Two thyristors in series meet at one conductor, which lies flat on an alumina plate 16 × 62 × 0.38 mm over a cooled base. Datum: plate centre, x across, y lengthwise, in mm.

It joins:
- an 11.4 square chip spacer centred at (0, 14.5);
- a connector foot from the second chip, x −5 to −0.8, y −5.2 to −1.5;
- a terminal sole, x 0.7 to 4.9, y 21 to 29.

It avoids conductors at other potentials, up to 1,800 V under gel, by at least 0.8:
- x 0.5 to 7, y −7.5 to 7.5;
- everything below y = −8.5;
- x −7 to −0.5, y 21.5 to 30.

Keep 0.8 from the plate's edge too. The terminal takes 236 A rms, the foot 167 A, and a fault 25,300 A²s. The part is bonded to the plate at about 1,070 °C. Yearly need: 200,000.

Three contacts and three forbidden areas give a stepped shape. A 14 × 12 mm seat under the chip spreads its heat. One 6.5 mm lane runs down the left to the second chip's foot, and another runs up the right to the terminal. Gaps to the neighbours and to the plate's edge are 1 mm.

Oxygen-free copper, 0.3 mm thick, bonds through its own oxide, so the part stays bare. A lane has 6.5 × 0.3 = 1.95 mm². At 236 A that is 121 A/mm², which works only because the ceramic cools it: 0.66 W per mm of length costs about 1.6 K. The fault heats it about 44 K.

It is blanked from foil as one piece. Every corner, inside and outside, has a 0.5 mm radius, which suits the die and eases the electric field at the edges.

The model, in CadQuery:

```python
"""AC land."""

import cadquery as cq

CERAMIC_W = 16
CERAMIC_L = 62
FOIL_T = 0.3
GAP = 1
LAND_R = 0.5
CHIP_Y = 14.5
CHIP_W = 12
LAND_X, LAND_Y = CERAMIC_W / 2 - GAP, CERAMIC_L / 2 - GAP
SEAT_IN, SEAT_OUT = CHIP_Y - CHIP_W / 2, CHIP_Y + CHIP_W / 2
AC_LAND = [(-LAND_X, GAP - SEAT_IN), (-GAP / 2, GAP - SEAT_IN), (-GAP / 2, SEAT_IN), (LAND_X, SEAT_IN),
           (LAND_X, LAND_Y), (GAP / 2, LAND_Y), (GAP / 2, SEAT_OUT), (-LAND_X, SEAT_OUT)]

result = (
    cq.Workplane("XY")
    .polyline(AC_LAND)
    .close()
    .extrude(FOIL_T)
    .edges("|Z")
    .fillet(LAND_R)
)
```
